- Main frame of a handheld steel-cutting saw: gear case, motor mount, fixed half of the hood. 20,000 a year.
- Datum: arbor axis, blade's plane. X forward, Y up, Z away from the motor. R and angles about the arbor.
- Arbor: Ø22 bearing, Z-42.5 to -50.9; gear Ø52x12; retainer Ø55 at Z-26, M5 R34 at 65/205/335°.
- Motor axis R30.5 at 120°: bearing Ø32x9 from Z-61; housing Ø88 at Z-68, M5 on its R51 at 76/210/330°; 2 mm lock slide at 48°; exhaust air.
- Base: Ø6 pin (132.5/-19), ears Z-3.7 and -34.3; M8 depth stud (-85.2/-7.6/-48).
- Handles: M8 (83.5/60.5/-62), 100 N 148 mm out; screws R122 at 118/150/180°, Z0 to -5, 150 N.
- Guard: R97, but R106 at its nose (Z-6.5 to 5.4), which swings up inside the hood's rear to 180°; finger stops at -21°; lever Ø12.2 (-49/83.5); M5 stop (-17.4/75/-24); spring R98 at 188°, Z-17.
- Cover, Z0: M4 (-99/26.5), (-8.9/102.1), (111/-20). Wire box: M4 (-14.7/101.9/-36).
- Chips rise in front and leave toward +Z.

One die casting in aluminium A380 holds both shafts, so the 30.5 mm between gear centres is cut in a single piece. The casting is shaped along Z: hood, case, lugs and even the eleven air slots in the motor collar open that way, so the die needs no side cores. Walls are 2.5 mm, mostly with 1.5° of draft.

Bearing seats, the retainer's bore and the motor register are cast undersize and bored. The motor's bearing and register are bored from the same side, which keeps the housing in line with the shaft.

Each rear-handle lug is a 5 mm tab tied to the hood's wall by two ribs. The front handle gets an 18 mm boss. Its 100 N at 148 mm, tipping over a 9 mm edge, pulls 1,640 N, or 45 MPa in the M8 thread.

A 30° ramp at the end of the front channel turns the chips toward the cover. A cast rib stops the guard's finger.

CAD program (CadQuery, mm):

```python
"""Body."""

from math import cos, radians, sin, sqrt, tan
import cadquery as cq


def polar(r, angle):
    return cq.Vector(r * cos(radians(angle)), r * sin(radians(angle)), 0)


WALL = 2.5
SHEET = 2
DRAFT = 1.5
FLARE, PIVOT = cq.Vector(141, 23, 0), cq.Vector(132.5, -19, 0)
RIM, RIM_Z, CROWN_AT, CROWN_R = (110, -29, 10), 24, (6, -2, 0), 121
BACK = ((100, -28, 22), RIM_Z, (90, -24, 17), 45)
MOUTH = (-105, 100)  # where blade and guard leave the hood; at the rear it leaves no ledge that could catch the guard's nose
COVER_SCREWS = [polar(102.5, 165), polar(102.5, 95), cq.Vector(111, -20, 0)]
CHUTE_ANGLE = 75
CHUTE_SLOPE = 30
CHUTE_R = 101.5
SHIELD = (-32, 35)
MODULE = 1
PINION_TEETH = 10
GEAR_TEETH = 51
MOTOR_ANGLE = 120
LOCK_ANGLE = 48
MOTOR_AT = polar(MODULE * (PINION_TEETH + GEAR_TEETH) / 2, MOTOR_ANGLE)
INNER_BEARING_Z = -50.5
INNER_SEAT = 22
FAN_SEAT = 32
PINION_ROOM = 26
INNER_FLOOR = INNER_BEARING_Z - 0.4
CASE_Z = -26
CASE_D = 55
CASE_FLOOR = -42.5
RETAINER_SCREWS = [polar(34, a) for a in (65, 205, 335)]
FAN_BEARING_Z = -61
LOCK_Z = -64
COLLAR_Z = -68
COLLAR_BORE = 85.4
FAN_BEARING_W, COLLAR_D, REGISTER_D = 9, 92, 88  # the housing's spigot sits in a register that is bored with the 6002's seat
MOTOR_SCREW_ANGLES, AIR_OUTLETS = (76, 210, 330), (-13, 0, 13, 26, 153, 166, 179, 192, 257, 270, 283)
MOTOR_SCREWS = [polar(51, a) for a in MOTOR_SCREW_ANGLES]
DUCT_ANGLE = 101
BOX_EAR = (74, -15)
BOX_EAR_Z = -36
BOX_SCREW = MOTOR_AT + polar(BOX_EAR[0], DUCT_ANGLE) + polar(BOX_EAR[1], DUCT_ANGLE + 90)
GUARD_SWING = 115
FINGER_ANGLE = 94
FINGER_HALF = 3
STOP_R = 76
STOP_D = 18
STOP_Z = -24
STOP_AT = polar(STOP_R, FINGER_ANGLE) + polar(FINGER_HALF + 0.15 + STOP_D / 2, FINGER_ANGLE + 90)
HOOK_GROOVE = (3, 1.2)
SPRING_POST = polar(98, 188)
SPRING_Z = -17
THUMB_AT = cq.Vector(-49, 83.5, 0)
BOSS_Z = -47
JOURNAL_D = 12.2
CRANK_T = 2.5
LINK_Z = -16
LINK_PLAY = 0.2
CRANK_Z = LINK_Z - LINK_PLAY - CRANK_T
LUG_ANGLES = (118, 150, 180)
LUG_R = 122
LUG_HALF = 10
LUG_Z = -5
LUG_RIB_Z = -16
LUGS = [polar(LUG_R, a) for a in LUG_ANGLES]
SIDE_HANDLE_AT = cq.Vector(83.5, 60.5, 0)
SIDE_HANDLE_Z = -62
EARS_Y = (3.7, 34.3)
EAR_R = 9
PIN_D = 6
PIN_SEAT = 5.98
EAR_PLAY = 0.2
DEPTH_R = 218
DEPTH_ANGLE = 177
DEPTH_Z = -48
STUD_AT = PIVOT + polar(DEPTH_R, DEPTH_ANGLE)
TAP_DRILL, LEAD_PAST = {4: 3.3, 5: 4.2, 8: 6.8}, {4: -5, 5: 6, 8: 3}  # how far a cast lead runs past the thread
BODY_TAPS = [*[(p, CASE_Z, -1, 5, 10) for p in RETAINER_SCREWS], *[(p, 0, -1, 4, 13) for p in COVER_SCREWS],
             (STOP_AT, STOP_Z, -1, 5, 11.5), *[(MOTOR_AT + p, COLLAR_Z, 1, 5, 12) for p in MOTOR_SCREWS],
             (STUD_AT, DEPTH_Z, 1, 8, 15), (SIDE_HANDLE_AT, SIDE_HANDLE_Z, 1, 8, 18), (BOX_SCREW, BOX_EAR_Z, 1, 4, 9)]


def spin(angle, at=cq.Vector(0, 0, 0)):
    """Place that is turned about Z."""
    return cq.Location(at, cq.Vector(0, 0, 1), angle)


def outline(x0, x1, y0, y1, r, z):
    """Anticlockwise rectangle with rounded corners."""
    return (
        cq.Workplane("XY", origin=(0, 0, z))
        .moveTo(x0 + r, y0)
        .lineTo(x1 - r, y0)
        .tangentArcPoint((r, r))
        .lineTo(x1, y1 - r)
        .tangentArcPoint((-r, r))
        .lineTo(x0 + r, y1)
        .tangentArcPoint((-r, -r))
        .lineTo(x0, y0 + r)
        .tangentArcPoint((r, -r))
        .close()
        .val()
    )


def pad(x0, x1, y0, y1, root, tip, r=0.5, inset=0, draft=DRAFT):
    """Drafted prism that has the outline's size at its tip."""
    spread = abs(tip - root) * tan(radians(draft))
    return cq.Solid.makeLoft(
        [outline(x0 - g, x1 + g, y0 - g, y1 + g, r + g, z) for z, g in ((root, spread - inset), (tip, -inset))], True)


def post(at, d, root, tip, draft=DRAFT):
    """Drafted boss or core pin, d across at its tip."""
    plane = cq.Plane(cq.Vector(at) + cq.Vector(0, 0, root), cq.Vector(1, 0, 0), cq.Vector(0, 0, tip - root))
    length = abs(tip - root)
    if draft:
        shape = cq.Solid.makeCone(d / 2 + length * tan(radians(draft)), d / 2, length)
    else:
        shape = cq.Solid.makeCylinder(d / 2, length)
    return shape.moved(cq.Location(plane))


def rod(d, z0, z1, at=(0, 0, 0)):
    return post(at, d, z0, z1, 0)


def groove(at, z, d, width):
    return rod(d + 3, z, z + width, at).cut(rod(d, z, z + width, at))


def tapped(at, z, way, d, length):
    """Blind thread with its drilled run-out."""
    r, depth = TAP_DRILL[d] / 2, length + d / 2
    return (
        cq.Workplane("XZ", origin=(at.x, at.y, z))
        .polyline([(0, 0), (d / 2, 0), (d / 2, way * length), (r, way * length), (r, way * depth), (0, way * (depth + 0.6 * r))])
        .close()
        .revolve(360, (0, 0, 0), (0, 1, 0))
        .val()
    )


def hood_outline(r, floor, tip, z):
    way, reach = FLARE.normalized(), FLARE.Length - r + tip
    centre = cq.Vector(FLARE.x - sqrt(reach ** 2 - (FLARE.y - floor - tip) ** 2), floor + tip, 0)
    start, rear, foot = way * r, cq.Vector(-sqrt(r * r - floor * floor), floor, 0), cq.Vector(centre.x, floor, 0)
    touch = centre + (FLARE - centre).normalized() * tip
    nose = cq.Edge.makeTangentArc(foot, cq.Vector(1, 0, 0), touch)
    wire = cq.Wire.assembleEdges([
        cq.Edge.makeThreePointArc(start, cq.Vector(0, r, 0), rear),
        cq.Edge.makeLine(rear, foot),
        nose,
        cq.Edge.makeTangentArc(touch, nose.tangentAt(1), start),
    ])
    return wire.moved(cq.Location(cq.Vector(0, 0, z)))


def bulge(step, inset=0):
    """One rounded step of the hood, or what lies inset under its skin."""
    low, z0, high, z1 = step
    first, last, wires = radians(20), radians(80), []
    for k in range(6):
        a = last - (last - first + radians(3.3 * inset)) * (1 - k / 5)
        across, up = (cos(first) - cos(a)) / (cos(first) - cos(last)), (sin(a) - sin(first)) / (sin(last) - sin(first))
        r, floor, tip = (u + (v - u) * across for u, v in zip(low, high))
        wires.append(hood_outline(r - inset * cos(a), floor + inset * (0.5 + 0.5 * cos(a)), max(tip - inset, 1), z0 + (z1 - z0) * up - inset * sin(a) / sin(last)))
    return cq.Solid.makeLoft(wires)


def hood_rim(inset):
    """The rim that body and chip cover share, with the chip channel over its front half."""
    (r, floor, tip), top = RIM, RIM_Z - inset
    lean = [(z, inset + z * tan(radians(DRAFT))) for z in (-inset, top)]
    crown = (
        cq.Workplane(cq.Plane(cq.Vector(CROWN_AT), polar(1, -4), polar(1, -94)))
        .moveTo(CROWN_R - inset, -inset)
        .radiusArc((r - 7 - inset, top - 0.8), -27 + inset)
        .lineTo(r - 20, top - 0.8)
        .lineTo(r - 20, -inset)
        .close()
        .revolve(100, (0, 0, 0), (0, 1, 0))
        .val()
    )
    hood = cq.Solid.makeLoft([hood_outline(r - t, floor + t, tip - t, z) for z, t in lean], True)
    return crown.cut(pad(-40, 3.3 + inset, 80, 140, RIM_Z + 1, -5, draft=1)).fuse(hood).clean()


def chute(r0, r1, span, root, tip):
    """Drafted piece of a ring at the chip channel's end; span runs with the chips, from where their ramp crosses the blade's plane."""
    ring = post((0, 0, 0), 2 * r1, root, tip).cut(post((0, 0, 0), 2 * r0, root, tip, -DRAFT))
    return ring.intersect(pad(70, 140, *span, root, tip).moved(spin(CHUTE_ANGLE)))


def ramp(under, over):
    """What lies between two heights above the face that turns the chips toward the chip box."""
    slope = cq.Location(cq.Vector(0, 0, 0), cq.Vector(1, 0, 0), CHUTE_SLOPE)
    return cq.Solid.makeBox(90, 160, over - under, cq.Vector(60, -80, under)).moved(spin(CHUTE_ANGLE) * slope)


def body_form(inset):
    if inset:
        handle = pad(-14, 7.5, -7.5, 7.5, -8, SIDE_HANDLE_Z + 22 + inset, r=7, inset=inset).moved(spin(36, SIDE_HANDLE_AT))
    else:
        handle = post(SIDE_HANDLE_AT, 18, -8, SIDE_HANDLE_Z)
    return hood_rim(inset).mirror("XY").fuse(bulge(BACK, inset).mirror("XY")).clean().fuse(handle).clean()


def open_stop():
    """The rib that the guard's finger meets when the guard is fully open."""
    return pad(STOP_R - 30, STOP_R - 26, -FINGER_HALF - 7, -FINGER_HALF - 0.2, -BACK[3], -13.2, r=1.5).moved(spin(FINGER_ANGLE - GUARD_SWING))


def body_notches():
    """What opens the rim: the mouth, and the room for the near hinge ear."""
    mouth = pad(MOUTH[0] + 0.8, MOUTH[1], -45, -22, 1, CASE_Z, r=1)
    return [mouth.cut(open_stop()), pad(PIVOT.x - EAR_R - 3, 150, -40, -6, 1, -EARS_Y[0] - EAR_PLAY)]


def body_lugs():
    """The handle's tabs, each tied down the hood's wall by two ribs."""
    rib = LUG_HALF - WALL / 2 - 0.2
    lug = [pad(105, LUG_R + 6, -LUG_HALF, LUG_HALF, 0, LUG_Z, r=3)]
    lug += [pad(105, LUG_R + 2, y - WALL / 2, y + WALL / 2, LUG_Z + 1, LUG_RIB_Z, r=1, draft=1) for y in (-rib, rib)]
    return [shape.moved(spin(a)) for a in LUG_ANGLES for shape in lug]


def lead_in(at, d, mouth, way):
    """The cast cone that is left at the mouth of a bored bearing seat."""
    return post(at, d - 1.2, mouth, mouth + 2 * way, 30)


def body_pockets():
    """What is cored from the blade side: the gearcase, the arbor's bearing, and the holes for the handle screws."""
    arbor = (0, 0, 0)
    return [post(arbor, CASE_D - 1.6, CASE_Z, CASE_FLOOR), post(MOTOR_AT, PINION_ROOM - 4, CASE_Z, CASE_FLOOR - 2),
            post(arbor, INNER_SEAT - 0.8, CASE_FLOOR, INNER_FLOOR), lead_in(arbor, INNER_SEAT, CASE_FLOOR, -1),
            post(arbor, 16, INNER_BEARING_Z, INNER_BEARING_Z - 1.5), *[post(p, 4.4, 0, LUG_Z) for p in LUGS]]


def body_cores():
    """What is cored from the motor side: the back of the chips' ramp, and the guard lever's bearing."""
    return [chute(CHUTE_R, 114.5, (-40, -WALL), -RIM_Z - 1, 0).intersect(ramp(-40, -WALL)),
            post(THUMB_AT, JOURNAL_D + 0.3, BOSS_Z, CRANK_Z - LINK_PLAY)]


def body_pilots(way):
    """Cast leads for the hinge hole and the threads, from one side."""
    leads = [post(p, 0.76 * TAP_DRILL[d], z, z + way * (length + LEAD_PAST[d]), 1.3) for p, z, along, d, length in BODY_TAPS if along == way]
    return [*leads, post(PIVOT, PIN_D - 1.4, -sum(EARS_Y) / 2 - 16 * way, -sum(EARS_Y) / 2)]


def body_room():
    """The hollow under the hood's skin, less the bosses and ribs that stand in it."""
    back = -BACK[3]
    room = body_form(WALL)
    room = room.cut(post((0, 0, 0), CASE_D + 6, back, CASE_Z), post(MOTOR_AT, 27, back, CASE_Z),
                    pad(-6, 20, -20, 20, -RIM_Z, 3).moved(cq.Location(PIVOT))).clean()
    room = room.cut(*[post(p, 10, back, CASE_Z) for p in RETAINER_SCREWS]).clean()
    room = room.cut(*[post(p, 7.6, -RIM_Z, 0, 1) for p in COVER_SCREWS],
                    *[pad(0, 9, -3, 3, -RIM_Z, 0, draft=1).moved(cq.Location(cq.Plane(p, p, cq.Vector(0, 0, 1)))) for p in COVER_SCREWS[:2]]).clean()
    room = room.cut(post(STOP_AT, 13, back, STOP_Z), post(STUD_AT, 14, back, -25), post(SPRING_POST, 4, back, SPRING_Z + 3),
                    post(THUMB_AT, JOURNAL_D + 5.5, back, CRANK_Z - LINK_PLAY), open_stop()).clean()
    return room.cut(chute(CHUTE_R - WALL, CHUTE_R, SHIELD, -RIM_Z, 0),
                    chute(CHUTE_R - WALL, 130, (-45, 0), -RIM_Z, 0).intersect(ramp(-40, 0))).clean()


def body_collar():
    """The ring that carries the motor's housing."""
    back, lock = -BACK[3], spin(LOCK_ANGLE, MOTOR_AT)
    collar = post(MOTOR_AT, COLLAR_D, back, COLLAR_Z).fuse(*[post(MOTOR_AT + p, 9.6, back, COLLAR_Z, 1) for p in MOTOR_SCREWS]).clean()
    collar = collar.cut(post(MOTOR_AT, COLLAR_BORE - 1.2, COLLAR_Z, back), post(MOTOR_AT, REGISTER_D - 0.8, COLLAR_Z, LOCK_Z)).clean()
    collar = collar.fuse(*[pad(44.5, 48, -3, 3, back, COLLAR_Z).moved(spin(a, MOTOR_AT)) for a in MOTOR_SCREW_ANGLES]).clean()
    collar = collar.fuse(*[pad(40, 44, -1.2, 1.2, back, LOCK_Z).moved(spin(a, MOTOR_AT)) for a in (115, 243, 300)]).clean()  # they keep the baffle ring in the housing
    collar = collar.cut(*[pad(38, 50, -2.5, 2.5, COLLAR_Z, back - 4).moved(spin(a, MOTOR_AT)) for a in AIR_OUTLETS]).clean()
    return collar.cut(pad(36, 50, -8.2, 8.2, COLLAR_Z, LOCK_Z + SHEET + 0.1).moved(lock),
                      pad(-50, -36, -2.2, 2.2, COLLAR_Z, LOCK_Z + SHEET + 0.1).moved(lock)).clean()


def body_casting():
    back = -BACK[3]
    body = body_form(0).fuse(post(PIVOT, 18, -RIM_Z, EAR_PLAY - EARS_Y[1]), pad(-30, 30, -29.7, -22, CASE_Z, back, r=2, draft=1)).clean()
    body = body.fuse(*body_lugs(), post(THUMB_AT, JOURNAL_D + 6.6, -RIM_Z, BOSS_Z), post(BOX_SCREW, 8.5, -RIM_Z, BOX_EAR_Z)).clean()
    body = body.fuse(body_collar(), post(MOTOR_AT, FAN_SEAT + 5.5, back, FAN_BEARING_Z), post((0, 0, 0), 27.5, back, INNER_BEARING_Z - 4),
                     post(STUD_AT, 16, -RIM_Z, DEPTH_Z)).clean()
    webs = [(0, MOTOR_AT.Length, -8, 8), (-13.5, -2, -14.6, 14.6)]
    body = body.fuse(*[pad(*web, back, INNER_BEARING_Z - 4).moved(spin(MOTOR_ANGLE)) for web in webs]).clean()
    body = body.cut(body_room(), *body_notches()).clean()
    body = body.cut(*body_pockets(), *body_cores(), *body_pilots(-1), *body_pilots(1)).clean()
    return body.cut(post(MOTOR_AT, PINION_ROOM, FAN_BEARING_Z, CASE_FLOOR - 2), post(MOTOR_AT, FAN_SEAT - 0.8, FAN_BEARING_Z, FAN_BEARING_Z + FAN_BEARING_W),
                    lead_in(MOTOR_AT, FAN_SEAT, FAN_BEARING_Z, 1)).clean()


body = body_casting()
body = body.cut(rod(CASE_D, CASE_Z, CASE_Z - 3), rod(INNER_SEAT, CASE_FLOOR, INNER_FLOOR)).clean()
body = body.cut(rod(FAN_SEAT, FAN_BEARING_Z, FAN_BEARING_Z + FAN_BEARING_W, MOTOR_AT), rod(REGISTER_D, COLLAR_Z, LOCK_Z, MOTOR_AT)).clean()
body = body.cut(*[tapped(*hole) for hole in BODY_TAPS], rod(PIN_SEAT, 0, -40, PIVOT),
                groove(SPRING_POST, SPRING_Z - HOOK_GROOVE[1] / 2, *HOOK_GROOVE)).clean()

result = cq.Workplane(obj=body)
```
